Close the rear end of a camera housing on a poultry house robot, and carry the climate probe there. Datum: the housing's end face and centre line.

- Housing: a tube 66 mm wide and 84 mm high with 20 mm corners and a 3 mm wall. The end will be bedded in a non-setting sealant.
- Probe: 28 mm across, 124 mm long, 70 g, with an M16 × 1.5 thread 12 mm long. It points straight back, 4 mm below the centre line, and its lead runs into the housing.
- One M3 screw comes from above, through a sunshield and the tube's top wall, 6 mm in from the end. It must hold both the shield and this part.
- Dust, damp, ammonia; people may knock the probe.
- It must come off for repairs.

100 a year.

A long probe on one thread works like a lever whenever someone brushes past it. The thread is therefore cut in metal: 6061-T6, milled and anodised.

The part is a stepped plug. A 4 mm end plate follows the tube's outline, with its outer edge chamfered 1.5 mm. Behind it a 12 mm long plug enters the tube with 0.15 mm of play all round, which the sealant fills. Together they give the M16 thread 16 mm of depth, more than the probe's 12 mm, so the probe seats on its shoulder. The hole runs right through for the lead.

The M3 thread lies in the top of the plug, 6 mm from the tube's end and so in the middle of the plug's length. It is 10 mm deep, and one screw clamps shield, tube and plug together.

The part in build123d (millimetres):

```python
"""Camera back. The x axis is the housing's centre line and points forward, z is up, and the housing's end face lies at x = -122."""

from build123d import *

UP = (0, 0, 1)
LEFT = (-1, 0, 0)
PITCH = {3: 0.5, 4: 0.7, 5: 0.8, 6: 1, 8: 1.25}  # ISO metric coarse threads
TUBE, TUBE_R, TUBE_WALL, TUBE_X, PLUG_L, END_T, END_BEVEL = (66, 84), 20, 3, (-122, 56), 12, 4, 1.5
SHIELD_SCREWS = (TUBE_X[0] + PLUG_L / 2, TUBE_X[1] - PLUG_L / 2)
PROBE_Z = -4
PROBE_THREAD = 16


def on(point, way, across=None):
    """The place at a point whose z runs along way."""
    return Location(Plane(origin=point, x_dir=across, z_dir=way))


def holes(points, face, d, depth):
    """Holes into a face that looks along face."""
    with Locations(*[on(p, face) for p in points]):
        Cylinder(d / 2, depth, align=(Align.CENTER, Align.CENTER, Align.MAX), mode=Mode.SUBTRACT)


def tapped(points, face, d, depth):
    """Blind threads, drilled three pitches deeper."""
    holes(points, face, d, depth)
    holes(points, face, d - PITCH[d], depth + 3 * PITCH[d])


def rounded(plane, size, radius, *middles):
    with BuildSketch(plane) as sketch:
        with Locations(*middles or [(0, 0)]):
            RectangleRounded(size[0], size[1], radius)
    return sketch.sketch


def tube_section(x, inset=0):
    return rounded(Plane.YZ.offset(x), [v - 2 * inset for v in TUBE], TUBE_R - inset)


PLUG_PLAY = 0.15  # both ends of the housing are bedded in a non-setting sealant
BACK_SCREW = (SHIELD_SCREWS[0], 0, TUBE[1] / 2 - TUBE_WALL - PLUG_PLAY)

with BuildPart() as back:
    extrude(tube_section(TUBE_X[0]), -END_T)
    chamfer(back.faces().sort_by(Axis.X)[0].edges(), END_BEVEL)
    extrude(tube_section(TUBE_X[0], TUBE_WALL + PLUG_PLAY), PLUG_L)
    holes([(TUBE_X[0] - END_T, 0, PROBE_Z)], LEFT, PROBE_THREAD, END_T + PLUG_L)
    tapped([BACK_SCREW], UP, 3, 10)

result = back.part
```
